Two drive gearmotors of a sewer crawler need a common mount that joins them to the housing of their bevel pinions, 200 a year. From the midpoint between the motor axes, these lie 19 mm to each side; each motor has a 36 mm body, a 20 mm pilot 2 mm long and four M3 threads on a 30 mm circle, at 45 degrees. The pinion housing lies flat against the other side, with M4 threads at ±33 across and ±17 up, and 4 mm dowels on the centre line 16 above and below; each pinion's shank stands 2.5 mm out of it, with a 15.5 mm circlip. Each pinion's 32 mm bearing ends flush with the housing's face, and at full torque the teeth push it towards the mount with about 130 N. Each motor reacts up to 7.5 Nm, and the dry bay is 77 mm wide with its floor 26 mm below the axes.

The pinions run in their own bearings, so this piece has to put each motor shaft in line with its pinion and keep the bearings in their seats. Round each 20 mm motor seat it backs the bearing's outer ring; the thrust loads each M4 screw with 2 x 130 / 4 = 65 N. I mill a flat 6 mm plate from 6061, 74.6 x 46 mm, and make both motor seats and the dowel features in one set-up. The 20 mm seats go right through: the pilot fills 2 mm from one side, and the pinion's end and circlip find room from the other.

The lower dowel enters a reamed hole. The upper one enters a slot 4.04 wide and 5.04 high, so it stops rotation without fighting the hole's spacing. The motor screws are countersunk, because their heads lie against the pinion housing. At 7.5 Nm each takes 7.5 / 0.015 / 4 = 125 N. The M4 heads sit on the motor side, 0.5 mm clear of the gearheads. The lower edge stays 1 mm above the floor, so the dowels alone set the height.

The model, in CadQuery:

```python
"""Motor bulkhead, in the crawler's coordinates: the motor axes run along X, and the midpoint between them is at y = 0, z = 80.
The motors seat on the face at x = -42, the pinion housing on the one at x = -48."""

import math
import cadquery as cq

SLOT_PLAY, SLOT_TRAVEL, LEAD_IN = 0.04, 1, 0.3  # of two dowels, one locates in a hole and the other clocks in a slot, this much wider and longer than itself
CLEARANCE = {1.6: 1.8, 2: 2.2, 2.5: 2.7, 3: 3.4, 4: 4.5, 5: 5.5, 8: 9.0}
AXLE_Z = 80
BAY_FLOOR = 54
MOTOR_Y, MOTOR_FACE, MOTOR_PCD, MOTOR_PILOT = 19, -42, 30, 20
BULKHEAD_T, BULKHEAD_Y, BULKHEAD_TOP = 6, 37.3, 101
BULKHEAD_SCREWS, BULKHEAD_DOWELS = [(y, AXLE_Z + z) for y in (-33, 33) for z in (-17, 17)], [(0, AXLE_Z + z) for z in (-16, 16)]
BULKHEAD_DOWEL_D = 4


def polar(r, *angles):
    return [(r * math.cos(math.radians(a)), r * math.sin(math.radians(a))) for a in angles]


def ring(pcd, count, start=0):
    return polar(pcd / 2, *(start + 360 * k / count for k in range(count)))


BULKHEAD_BACK, BULKHEAD_FOOT = MOTOR_FACE - BULKHEAD_T, BAY_FLOOR + 1
MOTOR_FIXING = [(s * MOTOR_Y + y, AXLE_Z + z) for s in (1, -1) for y, z in ring(MOTOR_PCD, 4, 45)]

# Both faces of the plate, looking outwards, with Z up
front = cq.Workplane("YZ", origin=(MOTOR_FACE, 0, 0))
back = cq.Workplane(cq.Plane(origin=(BULKHEAD_BACK, 0, 0), xDir=(0, -1, 0), normal=(-1, 0, 0)))

bulkhead = (
    cq.Workplane("YZ", origin=(BULKHEAD_BACK, 0, (BULKHEAD_TOP + BULKHEAD_FOOT) / 2))
    .rect(2 * BULKHEAD_Y, BULKHEAD_TOP - BULKHEAD_FOOT)
    .extrude(BULKHEAD_T)
    .edges("|X")
    .fillet(2)
)

# Dowel slot, with a lead-in at the back
slot_width = BULKHEAD_DOWEL_D + SLOT_PLAY
slot_y, slot_z = BULKHEAD_DOWELS[1]
bulkhead = (
    bulkhead.copyWorkplane(back)
    .pushPoints([(slot_y, slot_z)])
    .slot2D(slot_width + SLOT_TRAVEL, slot_width, 90)
    .cutBlind(-BULKHEAD_T)
    .faces("<X")
    .edges(cq.selectors.BoxSelector(
        (BULKHEAD_BACK - 1, slot_y - 4, slot_z - 4),
        (BULKHEAD_BACK + 1, slot_y + 4, slot_z + 4),
    ))
    .chamfer(LEAD_IN)
)

# Motor screws, countersunk for ISO 10642
bulkhead = (
    bulkhead.copyWorkplane(back)
    .pushPoints(MOTOR_FIXING)
    .cskHole(CLEARANCE[3], 2.24 * 3 + 0.06, 90)
)

# Bulkhead screws
bulkhead = bulkhead.copyWorkplane(front).pushPoints(BULKHEAD_SCREWS).hole(CLEARANCE[4])

# Motor pilots and the locating dowel, H7 bores with a lead-in
bulkhead = (
    bulkhead.copyWorkplane(front)
    .pushPoints([(s * MOTOR_Y, AXLE_Z) for s in (1, -1)])
    .cskHole(MOTOR_PILOT, MOTOR_PILOT + 2 * LEAD_IN, 90)
)
bulkhead = (
    bulkhead.copyWorkplane(back)
    .pushPoints([BULKHEAD_DOWELS[0]])
    .cskHole(BULKHEAD_DOWEL_D, BULKHEAD_DOWEL_D + 2 * LEAD_IN, 90)
)

result = bulkhead
```
